A small metal badge on the side of a pocket knife carries the maker's mark. It sits in the knife's moulded acetal grip panel, which is 2.3 mm thick and flat there.

- Datum: badge centre. A pin head's recess ends 11.9 mm to the left, and a rivet head's recess ends 12.6 mm to the right.
- The flat field is 9 mm wide at the datum and narrows to 8 mm at 9 mm to the right.
- At least 1 mm of plastic must remain beneath the badge.
- The face should stand slightly above the panel, by 0.3 mm at most, with no edge that catches on cloth.
- It must stay put for years of rubbing against keys and cloth, with sweat and oil about. The plastic takes no common glue.
- The mark must stay legible, and the surface must not wear to another colour.
- 100,000 a year.

Since glue won't hold, the badge needs something for the plastic to grip. Its face is raised 0.8 mm out of a flat flange 0.4 mm thick, and the panel's plastic is closed over that flange. The flange is 0.8 mm wide all round the raised part's foot.

Nickel silver is the same colour all through, so rubbing doesn't change it. The badge is embossed and blanked from 0.4 mm strip, then tumbled and polished; the mark itself is not drawn here. The hollow back comes from the embossing and uses no more metal than a flat plate would.

The face is 18.8 × 4.4 mm with fully round ends, so no corner can lift or catch. Its sides slope at 45°: the punch releases easily, and the rim standing 0.2 mm above the panel is a bevel, not a step. Over the flange the badge measures 22.0 × 7.6 mm, which fits between the two recesses and inside the flat field. At 1.2 mm high overall, it leaves 1.3 mm of plastic beneath.

The part in CadQuery (millimetres):

```python
"""Shield."""

import cadquery as cq

SHIELD_L = 18.8
SHIELD_W = 4.4
SHIELD_T, SHIELD_RISE, SHIELD_FLANGE = 0.4, 0.8, 0.8  # its face is embossed above a flange that the grip panel's plastic is closed over


def shield_outline(wider=SHIELD_RISE + SHIELD_FLANGE, z=0):
    """The shield's face, made wider all round; left out, out to the edge of its flange."""
    return cq.Workplane("XY", origin=(0, 0, z)).slot2D(SHIELD_L + 2 * wider, SHIELD_W + 2 * wider)


result = (
    shield_outline().extrude(SHIELD_T)
    .union(shield_outline(SHIELD_RISE, z=SHIELD_T).extrude(SHIELD_RISE, taper=45))
    .cut(shield_outline(SHIELD_RISE).extrude(SHIELD_RISE, taper=45))
)
```
